A motor spindle with a smooth barrel, 32.99 mm in diameter and 130 mm long, hangs in this part on the moving plate of a micro-mill. The barrel slides in from above, is set to height, and must come out again without the part leaving the plate. Its axis is 51 mm in front of the plate. From the middle of the pattern, the plate brings M4 screws at ±12.5 mm in height and ±18 mm across, standing out 9.2 mm, and 4 mm pins at mid-height, ±18 mm across, standing out 6 mm. The plate is 80 mm wide. Cutting takes 1 N, but a jam pushes 700 N along the axis, and the barrel should not slip. Five are needed a year.

A thin barrel with bearings inside wants an even grip, so I bore a block to 33 mm and slit it, rather than press on the barrel with screw tips. The block is milled from 6061-T6, 45 mm high, and the slit is cut last, so that the bore stays round while it is machined.

Two M4 screws cross the 1.5 mm slit, 21.5 mm in front of the axis, with 12 mm of thread. At 2.5 kN each they pinch with 5 kN; with friction of 0.1 on both halves the barrel should hold about 1 kN, against 700 N. The walls beside the bore are 4 mm thick, thin enough to bend shut. Overtightening could squeeze the bearings, so the torque must be stated: 0.2 × 4 mm × 2.5 kN = 2 N m on each screw.

The rear widens to a 62 mm foot with four threads 12 mm deep, and 4.02 mm holes slide over the pins.

CAD program (FreeCAD, mm):

```python
"""Spindle clamp. About the spindle's axis; the pinch screws enter from the left"""

import FreeCAD as App
import Part
from FreeCAD import Vector

PITCH = {2: 0.4, 3: 0.5, 4: 0.7, 5: 0.8, 6: 1, 10: 1.5}
CLEAR = {2: 2.4, 3: 3.4, 4: 4.5, 5: 5.5, 6: 6.6}
COUNTERBORE = {3: 6.2, 4: 7.6, 5: 9.5, 6: 11}
LEAD_IN = 0.5
DOWEL_L = 12
DOWEL_SLIP = 4.02


class CLAMP:
    w = 41
    foot_w = 62
    h = 45
    front = 27
    step = 18
    back = 51
    slit = 1.5
    pinch = 21.5
    pinch_z = (11, 34)
    pinch_grip = 12
    screws = (12.5, 18)
    at = -7.5


BARREL_D = 33
UP = Vector(0, 0, 1)
WEST = Vector(-1, 0, 0)
NORTH = Vector(0, 1, 0)


def corners(x, y):
    return [(i * x, j * y) for i in (-1, 1) for j in (-1, 1)]


def row(pitch, count):
    return [pitch * (k - (count - 1) / 2) for k in range(count)]


def slab(x, y, z):
    """A box; each size is a pair (from, to) or a width about zero."""
    spans = [sorted(s) if isinstance(s, tuple) else (-s / 2, s / 2) for s in (x, y, z)]
    return Part.makeBox(*(high - low for low, high in spans), Vector(*(low for low, _ in spans)))


def drill(shape, way, points, d, depth, lead_in=0):
    """Holes into the face that looks along way."""
    for point in points:
        shape = shape.cut(Part.makeCylinder(d / 2, depth, point, -way))
        if lead_in:
            shape = shape.cut(Part.makeCone(d / 2 + lead_in, d / 2, lead_in, point, -way))
    return shape


def tap(shape, way, points, m, reach):
    """Blind threads for screws that enter by reach."""
    return drill(shape, way, points, m, reach + 4 * PITCH[m])


def counterbore(shape, way, points, m, thickness, grip):
    """Holes for socket screws, with grip of metal under the heads."""
    shape = drill(shape, way, points, CLEAR[m], thickness)
    return drill(shape, way, points, COUNTERBORE[m], thickness - grip)


CLAMP_DOWELS = [(CLAMP.at, y) for y in row(2 * CLAMP.screws[1], 2)]

pinch = [Vector(-CLAMP.w / 2, -CLAMP.pinch, z) for z in CLAMP.pinch_z]
clamp = slab(CLAMP.w, (-CLAMP.front, CLAMP.step), (0, CLAMP.h))
clamp = clamp.fuse(slab(CLAMP.foot_w, (CLAMP.step, CLAMP.back), (0, CLAMP.h))).removeSplitter()
clamp = drill(clamp, UP, [Vector(0, 0, CLAMP.h)], BARREL_D, CLAMP.h, LEAD_IN)
clamp = drill(clamp, WEST, pinch, 4, CLAMP.w - 4)
clamp = counterbore(clamp, WEST, pinch, 4, CLAMP.w / 2, CLAMP.pinch_grip)
clamp = clamp.cut(slab(CLAMP.slit, (-CLAMP.front, 0), (0, CLAMP.h)))
clamp = tap(clamp, NORTH, [Vector(x, CLAMP.back, CLAMP.h / 2 + z) for z, x in corners(*CLAMP.screws)], 4, 9.2)
clamp = drill(clamp, NORTH, [Vector(x, CLAMP.back, CLAMP.h / 2) for _, x in CLAMP_DOWELS], DOWEL_SLIP, DOWEL_L / 2 + 2)

result = clamp
Part.show(result)
```
